A patrol robot's battery slides straight in and out at the rear of its welded steel chassis. This part carries and guides it.

Datum: the sliding face is z = 0; the rear face of the chassis's front cross plate is x = 0.
- Pack: 370 long, 310 wide, 130 high, 21 kg, flat underneath. Rough ground triples its weight. In place it lies from x = 1 to 371. Two ears at its rear end reach 34 mm out on each side, from z = 24 to 50, and rest against the posts' rear faces; they must pass over the part.
- Front cross plate: 318 wide, rising to z = 38.
- Two steel posts at x = 360 to 368, their inner faces 318 apart.
- Rear frame: front face at x = 434, sill at z = −1. The pack passes over it.
- Chassis floor: z = −16 near the rear.
- The part becomes a permanent piece of the chassis and is coated with it.
- 120 a year.

The posts leave 4 mm on each side of the pack. I spend 2 mm on play and 2 mm on metal, so the part is a shallow channel, 314 wide inside and 318 outside, with 20 mm sides. It is laser-cut from 2 mm S235 and bent twice, and the same steel welds readily to plate, posts and frame. At 434 mm it runs from the cross plate right to the rear frame, so the pack meets no gap before the sill.

Two windows of 177 x 220 take out 1.2 kg and leave a 47 mm track under each side of the pack. Beside them the section is two angles with 9,600 mm⁴ together. Three times the pack's weight, 618 N over the 360 mm from plate to posts, gives 28 N m and about 52 MPa. That is well inside the steel's 235 MPa.

The part in FreeCAD (millimetres):

```python
"""Battery tray. The pack slides on it, straight out over the sill.

REAR_X, TAIL_X, BATTERY_X and PAN_FRONT count from the robot's drive axle; the tray itself is drawn from x = 0, which lies 129 behind the axle.
"""

import FreeCAD as App
import Part
from FreeCAD import Vector

SKIN = 2
REAR_X = 570
FRAME_T = 3
REAR_GASKET = 2
TAIL_X = REAR_X - SKIN - REAR_GASKET - FRAME_T  # where floor and side frames meet the rear frame
BATTERY = (370, 310, 130)
BATTERY_X = 315
PAN_T = 2
PAN_LIP = 20
PAN_PLAY = 2


def block(length, half, bottom, top, r):
    """A block along x whose two long lower edges are rounded."""
    box = Part.makeBox(length, 2 * half, top - bottom, Vector(0, -half, bottom))
    edges = [e for e in box.Edges
             if abs(e.CenterOfMass.x - length / 2) < 1e-6 and abs(e.CenterOfMass.z - bottom) < 1e-6]
    return box.makeFillet(r, edges)


PAN_FRONT, PAN_HALF = BATTERY_X - BATTERY[0] / 2 - 1, BATTERY[1] / 2 + PAN_PLAY

length = TAIL_X - PAN_FRONT
tray = block(length, PAN_HALF + PAN_T, -PAN_T, PAN_LIP, 2 * PAN_T)
tray = tray.cut(block(length, PAN_HALF, 0, PAN_LIP, PAN_T))

window_l, window_w = length / 2 - 40, 220
for x in (length / 2 - (length / 2 - 10) / 2, length / 2 + (length / 2 - 10) / 2):
    window = Part.makeBox(window_l, window_w, PAN_T, Vector(x - window_l / 2, -window_w / 2, -PAN_T))
    corners = [e for e in window.Edges if abs(e.CenterOfMass.z + PAN_T / 2) < 1e-6]
    tray = tray.cut(window.makeFillet(15, corners))

result = tray.removeSplitter()
Part.show(result)
```
